For the shoulder of a small waving robot we need 800 of these a year; each holds its own servo and a hand. Origin on the shoulder axis, y rearward, z toward the hand. A front cheek on the body fills y = −19.6 to −16 and has a 4.6 mm hole on the axis. A rear cheek starts at y = 21 and holds the servo's horn. The servo, 22.5 × 12.1 mm, lies from z = −5.9 to 16.6 and has its gear tower's end at y = 18.5, one tab's rear face at y = 10.2 and that tab's hole at z = 19.35, for a 1.7 × 8 mm screw with a 3.2 mm head. Its lead leaves at the end away from the hand. The body's wall is 15.5 mm from the axis. The arm swings 160°. The hand has a 5.6 mm square tenon, 2.8 mm long, takes a 2 × 8 mm screw, and must be settable in steps of 45°. People may lift the robot, 2.8 N, by the hand's tip at z = 60. Indoors.

A fore-and-aft pull at the hand's tip puts 2.8 × 60 / 37 = 4.5 N on the peg, which is little, so access and clearance shape this part. It is a PLA channel 16 mm wide round the servo, open toward the shoulder for the lead. That end reaches 9 mm past the axis and sweeps 12 mm, which clears the body's wall by 3.5 mm.

A 4 mm peg enters the front cheek by 2.9 mm. Printed on the closed end, the arm has its layers along the peg. The front face stands 1 mm behind the cheek to take up scatter, and the rear ends 4 mm before the other cheek, so the arm can go on and then slide forward.

One tab screw holds the servo, driven through a 3.6 mm hole in front. In the 4.5 mm end plate, two 6 mm squares at 45° form an eight-pointed socket, 3 mm deep. The remaining 1.5 mm carries the head of the hand's screw.

The part in build123d (millimetres):

```python
"""Arm."""

from build123d import *

BELOW = (Align.CENTER, Align.CENTER, Align.MAX)
PLAY = 0.2
LEAD_IN = 0.3
TAB_PILOT_D = 1.35
PASSAGE_D = 2.4
SERVO_L = 22.5
SERVO_W = 12.1
SERVO_NEAR = 5.9
SERVO_FAR = SERVO_L - SERVO_NEAR
SERVO_MID = SERVO_L / 2 - SERVO_NEAR
TAB_PITCH = 28
TAB_SEAT = 8.3
TAB_HOLES = (SERVO_MID - TAB_PITCH / 2, SERVO_MID + TAB_PITCH / 2)
HORN_TOP = 4.5
HORN_POCKET = 2
HORN_FACE = HORN_TOP - HORN_POCKET
FRONT_CHEEK_Y = -19.6
FRONT_CHEEK_T = 3.6
REAR_CHEEK_Y = 21
PEG_D = 4
PEG_SHORT = 0.7
PEG_GAP = 1  # between the arm and the front cheek: it takes up the scatter of three printed lengths (0.2 each) and of servo and horn (0.3)
LIMB_W, LIMB_OPEN, LIMB_END, LIMB_EDGE_R = 16, 9, 30, 1.2
LIMB_WALL, LIMB_PLATE = 1.8, 4.5
LIMB_WINDOW_W, LIMB_WINDOW_Y, LIMB_WINDOW_Z, DRIVER_HOLE_D = 16, 13.5, 18, 3.6
ARM_FRONT, ARM_REAR = FRONT_CHEEK_Y + FRONT_CHEEK_T + PEG_GAP, 17
ARM_TOWER_Y = REAR_CHEEK_Y - HORN_FACE
WRIST_Y = (ARM_FRONT + ARM_REAR) / 2
WRIST_TENON, WRIST_SOCKET_L = 5.6, 3


def block(xs, ys, zs, mode=Mode.ADD):
    """A box between two limits on each axis."""
    with Locations(Vector(*(sum(limits) / 2 for limits in (xs, ys, zs)))):
        Box(*(abs(b - a) for a, b in (xs, ys, zs)), mode=mode)


def about(middle, size):
    return middle - size / 2, middle + size / 2


def upright(y):
    """The plane of x and z at y; its normal points to the front."""
    return Plane.XZ.offset(-y)


def lead_in_hole(plane, d, depth):
    """A hole from the plane's origin against its normal, with a chamfered mouth."""
    with Locations(plane):
        CounterSinkHole(d / 2, d / 2 + LEAD_IN, depth, 90)


def channel(front, rear, tower_y, peg_l):
    """A channel round a servo, open at the pivot's end and at the rear, with its peg in front."""
    inside = about(0, SERVO_W + 2 * PLAY)
    seat, ceiling = tower_y - TAB_SEAT, LIMB_END - LIMB_PLATE
    with BuildPart() as limb:
        block(about(0, LIMB_W), (front, rear), (-LIMB_OPEN, LIMB_END))
        fillet(limb.edges().filter_by(Axis.Z) + limb.edges().group_by(Axis.Z)[-1], LIMB_EDGE_R)
        block(inside, (front + LIMB_WALL, rear), (-LIMB_OPEN, SERVO_FAR + PLAY), Mode.SUBTRACT)
        block(inside, (front + LIMB_WALL, seat), (0, ceiling), Mode.SUBTRACT)
        chamfer([e for e in limb.edges().group_by(Axis.Z)[0].filter_by(Axis.Y) if abs(e.center().X) < LIMB_W / 2 - 1], LEAD_IN)

        # The side windows are round toward the pivot and end flush with the end plate
        with BuildSketch(Plane.YZ) as window:
            with Locations((front + LIMB_WINDOW_Y, LIMB_WINDOW_Z)):
                Circle(LIMB_WINDOW_W / 2)
                Rectangle(LIMB_WINDOW_W, LIMB_WINDOW_W, align=(Align.CENTER, Align.MIN), mode=Mode.SUBTRACT)
                Rectangle(LIMB_WINDOW_W, ceiling - LIMB_WINDOW_Z, align=(Align.CENTER, Align.MIN))
            fillet(window.vertices().group_by(Axis.Y)[-1], 1)
        extrude(amount=LIMB_W, both=True, mode=Mode.SUBTRACT)

        # The tab screw's pilot, and in line with it the hole for the driver
        lead_in_hole(Plane((0, seat, TAB_HOLES[1]), z_dir=(0, -1, 0)), TAB_PILOT_D, rear - seat)
        with BuildSketch(upright(front)):
            with Locations((0, TAB_HOLES[1])):
                Circle(DRIVER_HOLE_D / 2)
        extrude(amount=-LIMB_WALL, mode=Mode.SUBTRACT)

        with BuildSketch(upright(front)):
            Circle(PEG_D / 2)
        extrude(amount=peg_l)
        chamfer(limb.edges().group_by(Axis.Y)[0], LEAD_IN)
    return limb.part


with BuildPart() as arm:
    add(channel(ARM_FRONT, ARM_REAR, ARM_TOWER_Y, PEG_GAP + FRONT_CHEEK_T - PEG_SHORT))
    # An eight-pointed socket takes the hand's square tenon every 45 degrees; the hand's screw comes from inside
    wrist, socket = Plane((0, WRIST_Y, LIMB_END)), WRIST_TENON + 2 * PLAY
    with BuildSketch(wrist):
        Rectangle(socket, socket)
        Rectangle(socket, socket, rotation=45)
    extrude(amount=-WRIST_SOCKET_L, mode=Mode.SUBTRACT)
    with Locations(wrist):
        Cone(socket / 2, socket / 2 + 3 * LEAD_IN, 3 * LEAD_IN, align=BELOW, mode=Mode.SUBTRACT)
        Hole(PASSAGE_D / 2, LIMB_PLATE)

result = arm.part
```
